Close the rear end of a robot's spring balancer. Distances run outward from the rear face of its housing. That face is 390 mm across, with four flats 178 mm from the axis at 45°, 135°, 225° and 315°. It has a 328 mm bore, 6 mm deep, and M12 threads on a 179 mm radius, at 0°, 90°, 180° and 270° and 18° to either side of each.

In service the 306 mm piston comes 2 mm out of the face. With the rod unpinned, the springs push the piston against this part with 19.6 kN, and are still 324 mm short of their free length. A cap that holds the piston's guide pin is screwed on from outside. It has a 109.95 mm spigot, 15 mm long, and four M10 screws on an 80 mm radius at 45°, which reach 13 mm past its flange. We need 1,500 a year, for dusty halls with splashes.

The guide pin has to line up with the rod, so this is a turned piece first of all: a 327.9 mm pilot, 5 mm long, centres it in the housing, and a 110 mm bore centres the cap. I cast it in ductile iron, which leaves little to turn away, and machine both sides.

The rim is 20 mm thick. Inside, a 316 mm recess goes 5 mm past the housing's face. That leaves the piston 3 mm in service and 5 mm all round. The floor is then 15 mm thick, enough for the cap's four M10 threads to go right through and hold 13 mm of screw.

If the rod is unpinned, the piston rests on this floor, and each of the twelve M12 screws sees 19.6 / 12 = 1.6 kN, which is little for them. The danger lies in undoing them: the springs then throw the cover off. If the rod still has its eye, which is 120 mm across, this catches in the 90 mm hole of the housing's nose after 22 mm, and the springs seem slack but still hold 19.6 x (324 - 22) / 324 = 18 kN. So the eye has to come off first, while the cover holds the piston; the springs then push on for 324 mm. A bare cover would give no warning of this. So it bears a lasting label of laminated polyester, 100 x 50 mm, stuck on the paint of its outer face between the cap and the screws: "Loaded springs, 20 kN. Take eye off rod first, then undo M12 screws only in a press." That press has to hold 19.6 kN and back off by at least 324 mm. Four milled flats follow those of the housing.

Its faces meet housing and cap metal to metal, which alone would let splashes in. So a bead of flange sealant goes on the housing's face, between its bore and the screws, and another under the cap's flange. The M10 threads lead inside too, but their screws go in with a compound that locks and seals them.

CAD program (build123d, mm):

```python
"""Balancer cover. Closes the rear of the balancer. The housing's rear face is z = -162, and outward is -z.

Its outer face bears a label that warns of the loaded springs; flange sealant goes between it and housing and cap.
"""

import math
from dataclasses import dataclass, replace
from build123d import *

STOCK = 4  # on machined faces of castings
LEAD_IN = 0.8
SEAL_LEAD, SEAL_ANGLE = 2, 30  # the lead-in that an O-ring passes: depth, angle to the axis
PLAY = 0.05  # off the diameter of a spigot or a running shaft
PITCH = {3: 0.5, 4: 0.7, 5: 0.8, 6: 1, 8: 1.25, 10: 1.5, 12: 1.75, 16: 2, 20: 2.5, 24: 3}
CLEARANCE = {3: 3.4, 4: 4.5, 5: 5.5, 6: 6.6, 8: 9, 10: 11, 12: 13.5, 16: 17.5}
CAP_HEAD = {3: (5.5, 2.5), 4: (7, 3), 5: (8.5, 4), 6: (10, 5), 8: (13, 6), 10: (16, 8), 12: (18, 10), 16: (24, 14)}  # ISO 4762: head, key
X, Y, Z = Vector(1, 0, 0), Vector(0, 1, 0), Vector(0, 0, 1)
AXES = {"x": X, "y": Y, "z": Z}
CUT = Mode.SUBTRACT


def spot(axis, level, u=0, v=0):
    """The point at that level along an axis; u and v are the two other coordinates, in the order x, y, z."""
    return Vector({"x": (level, u, v), "y": (u, level, v), "z": (u, v, level)}[axis])


def spots(axis, level, points):
    return [spot(axis, level, *p) for p in points]


def polar(radius, angle, centre=(0, 0)):
    return centre[0] + radius * math.cos(math.radians(angle)), centre[1] + radius * math.sin(math.radians(angle))


def circle(radius, count, centre=(0, 0), start=0):
    return [polar(radius, start + 360 * k / count, centre) for k in range(count)]


def triples(radius, start, spread):
    """Four groups of three on a circle."""
    return [polar(radius, start + 90 * k + step) for k in range(4) for step in (-spread, 0, spread)]


def corners(u, v, centre=(0, 0)):
    return [(centre[0] + a * u, centre[1] + b * v) for a, b in ((1, 1), (-1, 1), (-1, -1), (1, -1))]


def facing(at, up, toward=None):
    """The place at a point with its z along up and its x along toward."""
    return Location(Plane(Vector(at), x_dir=toward, z_dir=up))


def point(place, *at):
    return (place * Pos(Vector(*at))).position


def way(place, direction):
    return point(place, direction) - place.position


@dataclass(frozen=True)
class Hole:
    """A drilled hole from its mouth; up points out of the metal. With thread, d is tapped so deep."""
    at: Vector
    up: Vector
    d: float
    depth: float
    thread: float = 0
    pitch: float = 0
    reamed: bool = False


@dataclass(frozen=True)
class Seat:
    """A round milled face or bore from its floor; cored is the cast hole in it. A fit has a lead-in, a long one if it is sealed, and a fine one is ground."""
    at: Vector
    up: Vector
    d: float
    depth: float = STOCK
    cored: float = 0
    fit: bool = False
    fine: bool = False
    sealed: bool = False

    @property
    def lead(self):
        """The width and depth of the lead-in."""
        return (SEAL_LEAD * math.tan(math.radians(SEAL_ANGLE)), SEAL_LEAD) if self.sealed else (LEAD_IN, LEAD_IN)


@dataclass(frozen=True)
class Flat:
    """A milled face inside a convex outline; band is the width of a rim that has no metal within it."""
    axis: str
    side: int
    level: float
    points: list
    depth: float = STOCK
    band: float = 0

    @property
    def up(self):
        return AXES[self.axis] * self.side


def tapped(places, up, size, thread, pitch=0):
    pitch = pitch or PITCH[size]
    return [Hole(at, up, size, thread + math.ceil(2 * pitch), thread, pitch) for at in places]


@dataclass(frozen=True)
class Bolts:
    """A set of cap screws: where their heads bear, and what they clamp before their thread begins."""
    size: int
    length: int
    grip: float
    up: Vector
    heads: list

    def clear(self, depth=0):
        return [Hole(at, self.up, CLEARANCE[self.size], (depth or self.grip) + 0.5) for at in self.heads]

    def tapped(self):
        return tapped([at - self.up * self.grip for at in self.heads], self.up, self.size, math.ceil(self.length - self.grip + 1.5 * PITCH[self.size]))

    def sunk(self, depth, room=4):
        return [Seat(at, self.up, CAP_HEAD[self.size][0] + room, depth) for at in self.heads]

    def moved(self, place):
        return replace(self, up=way(place, self.up), heads=[point(place, at) for at in self.heads])


CAN_REAR = -162
CAN_FLANGE_R, CAN_FLAT_R, CAN_COVER = 195, 178, 20
CAN_END = CAN_REAR - 5  # the floor of the cover's recess for the piston
CAN_FLATS = [[(*polar(v, a + 90, polar(u, a)), 10) for u, v in corners(14, 96, (CAN_FLAT_R + 14, 0))] for a in range(45, 360, 90)]  # what is off flange and cover between the groups of screws
CAN_BOLTS = Bolts(12, 40, CAN_COVER, -Z, spots("z", CAN_REAR - CAN_COVER, triples(179, 0, 18)))
CAP_BOLTS = Bolts(10, 25, 12, -Z, spots("z", CAN_REAR - CAN_COVER - 12, circle(80, 4, start=45)))


def bends(points):
    """For each corner (u, v, radius) of a closed outline: where its arc begins, its middle, and where it ends. A negative radius is a chamfer."""
    found = []
    for before, here, after in zip(points[-1:] + points, points, points[1:] + points):
        p, radius = Vector(here[:2]), here[2] if len(here) > 2 else 0
        a, b = ((Vector(other[:2]) - p).normalized() if radius else Vector() for other in (before, after))
        if radius <= 0:
            found.append((p - a * radius, None, p - b * radius))
            continue
        half = math.acos(a.dot(b)) / 2
        found.append((p + a * (radius / math.tan(half)), p + (a + b).normalized() * (radius / math.sin(half) - radius), p + b * (radius / math.tan(half))))
    return found


def sketch(points, lay):
    """A face inside straight lines and corner arcs; lay puts (u, v) in space."""
    arcs, edges = [[None if p is None else lay(p.X, p.Y) for p in bend] for bend in bends(points)], []
    for (start, middle, end), following in zip(arcs, arcs[1:] + arcs):
        if middle is not None:
            edges.append(Edge.make_three_point_arc(start, middle, end))
        edges += [Edge.make_line(a, b) for a, b in [(start, end)] * (middle is None) + [(end, following[0])] if (b - a).length > 1e-6]
    return Face(Wire(edges))


def section(axis, level, points):
    return sketch(points, lambda u, v: spot(axis, level, u, v))


def spun(profile, place=Location()):
    return Solid.revolve(section("y", 0, profile), 360, Axis.Z).moved(place)


def turned(profile, axis="z", centres=((0, 0),), mode=Mode.ADD):
    """A profile (radius, level, corner radius) revolved about an axis through each centre."""
    add([spun(profile, facing(spot(axis, 0, *c), AXES[axis])) for c in centres], mode=mode)


def stepped(start, outside, inside=(), gear=None):
    """The profile of a turned piece from steps (diameter, end level), with a lead-in on every outer corner but a gear's rim."""
    def side(steps):
        return [p for (d, end), begin in zip(steps, [start] + [s[1] for s in steps]) for p in ((d / 2, begin), (d / 2, end))]

    plain, profile = side(outside) + side(inside or [(0, outside[-1][1])])[::-1], []
    for before, here, after in zip(plain[-1:] + plain, plain, plain[1:] + plain):
        p = Vector(here)
        a, b = Vector(before) - p, Vector(after) - p
        size = 0 if gear and here[0] == gear.tip else min(LEAD_IN, 0.4 * a.length, 0.4 * b.length)
        profile += [tuple(p + leg.normalized() * size)[:2] for leg in (a, b)] if here[0] and b.cross(a).Z > 0 and size > 0.15 else [here]
    return profile


def cutter(feature):
    """The room that a hole, seat or flat takes."""
    if isinstance(feature, Flat):
        return Solid.extrude(section(feature.axis, feature.level, feature.points), feature.up * (feature.depth + 0.5))
    r, depth = feature.d / 2, feature.depth
    if isinstance(feature, Seat):
        top = [(r, depth - feature.lead[1]), (r + feature.lead[0], depth), (0, depth)] if feature.fit else [(r, depth + 0.5), (0, depth + 0.5)]
        return spun([(0, 0), (r, 0), *top], facing(feature.at, feature.up))
    core = tap_drill(feature) / 2
    wall = [(r, -feature.thread), (core, -feature.thread)] if feature.thread else []
    return spun([(0, 0.5), (r, 0.5), *wall, (core, -depth), (0, -depth - 0.6 * core)], facing(feature.at, feature.up))


def tap_drill(hole):
    return round(hole.d - hole.pitch + 0.01, 1)


def machine(features):
    """Cuts the flats and seats, then the holes."""
    for kind in ((Flat, Seat), Hole):
        if rooms := [cutter(f) for f in features if isinstance(f, kind)]:
            add(rooms, mode=CUT)


CAN_PILOT = 328
BALANCER_COVER_PROFILE = stepped(CAN_REAR - CAN_COVER, [(2 * CAN_FLANGE_R - 2, CAN_REAR), (CAN_PILOT - 2 * PLAY, CAN_REAR + 5)], [(110, CAN_END), (CAN_PILOT - 12, CAN_REAR + 5)])
BALANCER_COVER_CUTS = [*[Flat("z", -1, CAN_REAR + 0.5, outline, CAN_COVER + 0.5) for outline in CAN_FLATS], *CAN_BOLTS.clear(), *tapped([at + Z * CAP_BOLTS.grip for at in CAP_BOLTS.heads], -Z, CAP_BOLTS.size, CAN_COVER + 9)]

with BuildPart() as cover:
    turned(BALANCER_COVER_PROFILE)
    machine(BALANCER_COVER_CUTS)

result = cover.part
```
